The rod end of a steering cylinder needs a fixed pivot under a 25 mm steel plate, which may be drilled or tapped. Measured down from the plate's underside, the middle of the cylinder's eye is at 78 mm; the eye is 25 mm wide, with a plain bush of 20 mm bore, 20 mm long, in its middle. The cylinder pulls and pushes with 10.7 kN in the horizontal plane, while the eye swings. Between 30 and 55 mm down, the steering's end stops strike the pivot's side, and they are set for contact 20 mm from its axis. A tyre turns below: nothing may reach lower than 115 mm. The eye must come off for service. Mud and grit all season; eight a year.

With 10.7 kN acting 78 mm below the plate, the root sees 835 N m. A 40 mm body takes that at 133 MPa, and its radius is also the 20 mm that the stops expect. It is turned from 42CrMo4 hexagon bar, 41 across flats; the top 22 mm keep the hexagon for a spanner, and the body is round where the stops strike.

An M24 x 1.5 stud screws through nearly the whole plate until the shoulder seats. Tipping about the shoulder's edge pulls the stud by 835 / 0.020 = 42 kN, or 118 MPa at its 21.2 mm undercut. As the load reverses, a stud that is merely seated would rock and work loose. To keep the whole shoulder, a ring of 24 to 40 mm, on the plate takes a preload of 835 / 0.0068 = 123 kN. That is 348 MPa at the undercut, or 423 MPa with the twist of tightening, and quenched and tempered bar yields at 650. So the post goes in with thread locker and about 530 N m, at a friction of 0.14.

The pin is 19.97 mm, for the 20 mm bush, and 26 mm long, so the eye has 0.5 mm of air on each side. At its root, 13 mm from the load, it sees 178 MPa, with a 1 mm fillet; it is hardened and ground against grit. An M12 end takes washer and lock nut and stops at 111 mm.

The part in CadQuery (millimetres):

```python
"""Steering post."""

import math
import cadquery as cq

FOOT_Z = 786
FOOT_T = 25
RELIEF_W = 3
RELIEF_DEEP = 1.4
ROOT_R = 1
RAM_Z = 708
EYE_W = 25
PIN_D = 20
POST_D, POST_FLATS, POST_HEX, POST_THREAD, PIN_PLAY, EYE_PLAY = 40, 41, 22, 24, 0.03, 0.5
PIN_THREAD = 12
PIN_THREAD_L = 20


def groove(d, z0, z1):
    return cq.Workplane("XY", origin=(0, 0, z0)).circle(d).circle(d / 2).extrude(z1 - z0)


POST_BEVEL = (4.5, 2.6)
PIN_END = RAM_Z - EYE_W / 2 - EYE_PLAY


def post_profile(seat, plate_t):
    """Of a cylinder's post under a plate, each from its end to the hexagon: the stud that screws into the plate, and the pin with the thread for its nut."""
    body, end = RAM_Z + EYE_W / 2 + EYE_PLAY - seat, PIN_END - seat
    pin, r, m, n, (out, rise) = (PIN_D - PIN_PLAY) / 2, POST_D / 2, POST_THREAD / 2, PIN_THREAD / 2, POST_BEVEL
    tip, flats = end - PIN_THREAD_L, -POST_HEX
    return ([(m - 1.5, plate_t - 1), (m, plate_t - 2.5), (m, 0), (r, 0), (r + out, -rise)],
            [(n - 1.2, tip), (n, tip + 1.2), (n, end), (pin - 0.5, end), (pin, end + 1), (pin, body),
             (r, body), (r, flats), (r + out, flats + rise)])


seat = FOOT_Z
plate_t = FOOT_T

stud, pin = post_profile(seat, plate_t)
top, tip, end = stud[0][1], pin[0][1], PIN_END - seat
root_r, root_z = pin[5]

hexagon = (
    cq.Workplane("XY", origin=(0, 0, tip))
    .polygon(6, POST_FLATS / math.cos(math.pi / 6))
    .extrude(top - tip)
)

result = (
    cq.Workplane("XZ")
    .polyline([(0, tip), *pin, *stud[::-1], (0, top)])
    .close()
    .revolve(360, (0, 0, 0), (0, 1, 0))
    .edges(cq.selectors.BoxSelector(
        (-root_r - 1, -root_r - 1, root_z - 0.5),
        (root_r + 1, root_r + 1, root_z + 0.5),
        boundingbox=True,
    ))
    .fillet(ROOT_R)
    .intersect(hexagon)
    .cut(groove(POST_THREAD - 2 * RELIEF_DEEP, 0, RELIEF_W))
    .cut(groove(PIN_THREAD - 2 * RELIEF_DEEP, end - RELIEF_W, end))
)
```
